- 5,000 a year, for a vacuum nozzle that picks chips and sets them on circuit boards.
- Datum: the flat floor of a socket in an aluminium body. The socket is 1.32 to 1.33 mm across and 3.5 mm deep, with a 0.9 mm air hole in its floor.
- The part stands on that floor, must be airtight in the socket, and ends in a flat face 9.9 ±0.01 mm above it.
- Outside diameter at the chip: 1.3 mm.
- Vacuum: 60 kPa below atmosphere.
- Chips: 50 mg at 9 times gravity sideways, or 0.4 g at 0.8 times. Take friction as 0.15. The usual chip is 1.25 mm wide and must cover the opening.
- Each landing pushes with 2.5 N along the axis, 5 million times.
- Static charge must pass from the chip to the socket floor.

The opening must be large enough to hold the chip and small enough for the chip to cover. A 0.9 mm bore pulls 0.636 mm² × 60 kPa = 38 mN, so friction gives 5.7 mN against the 4.4 mN of a 50 mg chip at full speed. At 0.7 mm friction gives only 3.5 mN and the chip slides. At 0.9 mm a 1.25 mm chip still overlaps by 0.175 mm a side.

That makes a 1.3 × 0.2 mm tube, a stock size of hard-drawn capillary. Stainless steel 304 conducts, and its hard temper suits repeated landings. The outside stays as drawn, because the socket leaves room for retaining compound to hold and seal it.

The tube is cut, tumbled, ground at the ends to 9.9 ±0.01 mm, deburred there, since the socket leaves only 0.01 mm a side, and passivated. A plain tube, alike at both ends, cannot be fitted the wrong way round. Its end bears on the floor at 2.5 N / 0.69 mm² = 3.6 MPa.

The model, in FreeCAD:

```python
"""Tip tube."""

import FreeCAD as App
import Part
from FreeCAD import Vector

SHANK_L = 10.5
FLANGE_T = 0.9
BODY_L = SHANK_L + FLANGE_T
TUBE_D = 1.3
TUBE_BORE = 0.9
TIP_REACH = 6.3  # beyond the film disc stuck on the body round the tube
SEAT_DEPTH = 3.5
SEAT_Z = BODY_L - SEAT_DEPTH
DISC_T = 0.1  # that film disc, with its adhesive
NOZZLE_L = BODY_L + DISC_T + TIP_REACH
TUBE_L = NOZZLE_L - SEAT_Z

tube = Part.makeCylinder(TUBE_D / 2, TUBE_L)
tube = tube.cut(Part.makeCylinder(TUBE_BORE / 2, TUBE_L))

result = tube
Part.show(result)
```
